When a wheel is pushed sideways, its axle shaft slides inward. This piece, at the centre of the differential, passes that push to the other shaft, past a cross shaft that stands in the way.

- Load: 8 kN along the axle axis, from either side.
- Axle shafts: 31.75 mm across, flat inner ends 18 mm either side of the centre. They may turn against this piece.
- Cross shaft: 17.45 mm, through the centre at right angles.
- Free travel along the axle axis: at least 2 mm each way.
- Side gears: bores 30.1 mm clear, beginning 13.5 mm from the centre. The piece is fitted through one of them before the cross shaft, and its ends should stay inside both.
- Splash oil; 50,000 a year.

A round block with a slot through it lets the load pass on both sides of the cross shaft. It is 36 mm long, which fills the space between the shaft ends, and 27 mm across, so it slips through the 30.1 mm bore.

The slot is 17.8 mm wide and 23 mm long, with round ends. That gives (23 - 17.45) / 2 = 2.8 mm of travel each way. At the end of travel the trailing end is still 1.7 mm inside its gear.

Beside the slot two strips remain, 129 mm² together, and 8 kN puts 62 MPa on them. The axle shafts can rub on the end faces, so the block is 16MnCr5, turned from bar, slotted, carburised and ground on its ends. Both rims are chamfered by 1 mm.

CAD program (CadQuery, mm):

```python
"""Thrust block."""

import cadquery as cq

CHAMFER = 1
BLOCK_D, SLOT_W, SLOT_L = 27, 17.8, 23
BLOCK_L = 36

block = (
    cq.Workplane("XY")
    .circle(BLOCK_D / 2)
    .extrude(BLOCK_L / 2, both=True)
    .faces("|Z")
    .edges("%CIRCLE")
    .chamfer(CHAMFER)
)

slot = (
    cq.Workplane("YZ")
    .slot2D(SLOT_L, SLOT_W, 90)
    .extrude(BLOCK_D, both=True)
)

result = block.cut(slot)
```
